A one-way valve under the tray of a pool-cleaning robot. It lets the water out when the robot is lifted, and keeps it from entering there while the robot cleans.
- Window: 34 mm in diameter in a flat wall 3.2 mm thick, crossed by two bars 2.4 mm wide. Inside, a wire cloth strainer with a rim 40 mm across lies over it.
- Fixing: two 3.4 mm holes, 9 mm either side of the centre line and 25.5 mm behind the window's centre. No tools.
- Closed: up to 5 kPa of suction from inside.
- Open: at least 90 mm of water above it; about 45° is enough.
- Room: 8 mm between wall and pool floor.
- Chlorinated water, grit, sun.
- Needed: 120,000 a year.

A separate hinge would collect grit, so the flap, its hinge and its fasteners are one piece of pressed silicone, which stands chlorine and sun.

The disc is 40 mm across and laps the window by 3 mm all round. At 1.5 mm thick it leaves 6.5 mm to the floor. Under suction the window's two bars support it, so it only spans quarters of the opening.

A groove 2 mm wide leaves 0.8 mm of rubber as the hinge. It runs 21 mm from the centre, clear of the window. With 90 mm of water above, the push on the 750 mm² that the bars leave open is 0.0009 × 750 = 0.7 N, which has to bend only that strip; the opening angle is to be tested. In water the flap weighs only 0.003 N, so the rubber's own stiffness brings it back to within 2 or 3° of the wall; the suction then closes it.

Two studs pass the wall and end in cones 4.6 mm wide at the base. Once through the 3.4 mm holes, they hold. A bare cone would jam with its tip 1.3 mm into the 3.2 mm wall, and fingers would find nothing to grip inside. So each tip has a tail 2 mm thick and 12 mm long, of which 10 mm then stand out of the wall to pull by. The tails stay on. Upright, they would run into the tray's ballast plate, whose end lies over the holes 8.3 mm above the wall, so they lean 25° towards the window and clear the plate by 1.5 mm. The rubber is soft enough for studs and tails to strip from the mould.

The part in FreeCAD (millimetres):

```python
"""Drain flap."""

import math
import FreeCAD as App
import Part
from FreeCAD import Vector

SIDES = (1, -1)
WALL = 3.2
DRAIN_D = 34
DRAIN_STUDS = [(s * 9, 25.5) for s in SIDES]
DRAIN_HINGE = 21
STRAINER_D = 40
STUD_D = 3.4
FLAP_T = 1.5
PULL_D, PULL_L, PULL_LEAN = 2, 12, 25  # tails that pull the studs through; they lean clear of the ballast


def slope(degrees):
    return math.tan(math.radians(degrees))


def slab(x0, x1, y0, y1, z0, z1):
    return Part.makeBox(abs(x1 - x0), abs(y1 - y0), abs(z1 - z0), Vector(min(x0, x1), min(y0, y1), min(z0, z1)))


def studded(flap_z, studs, grip):
    """Pull-through studs on a soft flap; grip is the wall that they pass."""
    solids = []
    for x, y in studs:
        solids.append(Part.makeCylinder(STUD_D / 2, grip, Vector(x, y, flap_z)))
        solids.append(Part.makeCone(1 + 2.4 * slope(28), 1, 2.4, Vector(x, y, flap_z + grip)))
    return solids


# outline: the strainer's disc with a round-cornered tab over the drain
r = STRAINER_D / 2
x = 28 / 2
y = DRAIN_HINGE - 4 + 25 / 2
c = 3
m = c * (1 - math.sqrt(0.5))
y_disc = math.sqrt(r**2 - x**2)  # where the tab's sides leave the disc

outline = Part.Wire([
    Part.Arc(Vector(-x, y_disc, 0), Vector(0, -r, 0), Vector(x, y_disc, 0)).toShape(),
    Part.LineSegment(Vector(x, y_disc, 0), Vector(x, y - c, 0)).toShape(),
    Part.Arc(Vector(x, y - c, 0), Vector(x - m, y - m, 0), Vector(x - c, y, 0)).toShape(),
    Part.LineSegment(Vector(x - c, y, 0), Vector(c - x, y, 0)).toShape(),
    Part.Arc(Vector(c - x, y, 0), Vector(m - x, y - m, 0), Vector(-x, y - c, 0)).toShape(),
    Part.LineSegment(Vector(-x, y - c, 0), Vector(-x, y_disc, 0)).toShape(),
])
flap = Part.Face(outline).extrude(Vector(0, 0, -FLAP_T))
flap = flap.cut(slab(-DRAIN_D, DRAIN_D, DRAIN_HINGE - 1, DRAIN_HINGE + 1, 1, 0.8 - FLAP_T))
flap = flap.multiFuse(studded(0, DRAIN_STUDS, WALL))
# each tail is rooted 1 mm under the tip of its stud's cone
tails = [
    Part.makeCylinder(PULL_D / 2, PULL_L + 1, Vector(x, y, WALL + 1.4), Vector(0, -slope(PULL_LEAN), 1))
    for x, y in DRAIN_STUDS
]
flap = flap.multiFuse(tails).removeSplitter()

result = flap
Part.show(result)
```
